- Middle one of three shafts that turn one inside another in a robot's forearm. It brings one motor's torque to the wrist.
- Datum: its driven end, measured along the shaft.
- A gear with a 30 mm bore is shrunk on from 0 to 14 mm. Needle thrust bearings lie against the driven end and, round the shaft, from 14 to 18 mm.
- Inside it, a needle bearing of 23 mm outside diameter (0.5 to 12.5 mm) and a seal (13 to 16 mm) run on the 17 mm inner shaft.
- The outer shaft's needle rollers run directly on this one, on 30 mm, from 18.5 to 30.5 mm; a lip seal follows to 35 mm. Beyond that the outer shaft's bore is 36.6 mm.
- At the wrist it slides blind into a hub of 30.03 mm with a 6 mm key. The hub's floor is at 727 mm, and may come up to 0.8 mm nearer through tolerances and frost.
- The inner shaft's own hub, 22 mm in outside diameter, reaches into this shaft's bore there, from 707 mm to the end. It goes in blind too, 3 mm before this shaft meets its hub.
- 22 N m at most, 1,730 rpm.
- One per robot, 100 robots a year.

Rollers run on the shaft itself, so it is made of bearing steel 100Cr6, hardened at that raceway and ground to 30 mm. A separate inner ring would not fit between the shafts.

It is a tube with a 22.6 mm bore, which leaves 2.8 mm all round the inner shaft, but only 0.3 mm round that shaft's hub at the wrist. Only the first 17 mm are ground out to 23 mm, for needle bearing and seal, so they can't slip further in.

The length is 726.1 mm. That leaves 0.9 mm before the hub's floor, a little more than the hub can come nearer, so the shaft never jams endwise.

The keyway is 6.12 mm wide and goes right through the 3.7 mm wall. There the tube is an open section, its weakest place: 22 N m give about 63 MPa, against 6 in the closed tube. The end has a 1 mm chamfer outside to find the hub blind. Its bore has one of 1.5 mm, because the inner shaft's hub must enter it first with 0.3 mm to spare all round, and 0.01 mm of play in the 12 mm long needle bearing already lets this end hang 0.6 mm off centre. A sharp edge would miss the hub by 0.3 mm; the chamfer catches it up to 1.8 mm off, and leaves 1.2 mm of flat on the end. Whirling starts near 8,600 rpm, five times the speed.

The model, in CadQuery:

```python
"""J5 shaft."""

import cadquery as cq

FOREARM_LENGTH = 1800
KEYWAY_PLAY = 0.12  # a keyway is so much wider than its key's nominal size
GEAR_STEP = 18
GEAR_X = {axis: 1032 + GEAR_STEP * k for k, axis in enumerate(("J6", "J5", "J4"))}
J5_TUBE = (30, 23)
END_FLOAT, LEAD_IN = 0.9, 1
BORE_LEAD_IN = 1.5  # catches the inner shaft's hub, which enters the bore blind
COAX_X = (GEAR_X["J5"], FOREARM_LENGTH - 23 - END_FLOAT)
NEEDLE_SEAT, NEEDLE_STEP = 17, 0.4  # the seat for a drawn-cup needle bearing and its seal, ground into the tube's bore
KEYWAY = (6, 5)  # wide, deep
KEYWAY_LONG = 18  # J6's key enters 6 mm before J5's, so that each shaft is turned into line by itself

(outer, inner), long = J5_TUBE, COAX_X[1] - COAX_X[0]
bore = inner - NEEDLE_STEP

shaft = (
    cq.Workplane("XZ")
    .polyline([
        (inner / 2, 0),
        (outer / 2, 0),
        (outer / 2, long - LEAD_IN),
        (outer / 2 - LEAD_IN, long),
        (bore / 2 + BORE_LEAD_IN, long),
        (bore / 2, long - BORE_LEAD_IN),
        (bore / 2, NEEDLE_SEAT),
        (inner / 2, NEEDLE_SEAT),
    ])
    .close()
    .revolve(360, (0, 0, 0), (0, 1, 0))
)

wide, deep = KEYWAY
slot_w = wide + KEYWAY_PLAY
slot_from, slot_to = long - KEYWAY_LONG, long + 6
keyway = (
    cq.Workplane("YZ", origin=(outer / 2 - deep, 0, (slot_from + slot_to) / 2))
    .slot2D(slot_to - slot_from + slot_w, slot_w, 90)
    .extrude(deep)
)

result = shaft.cut(keyway)
```
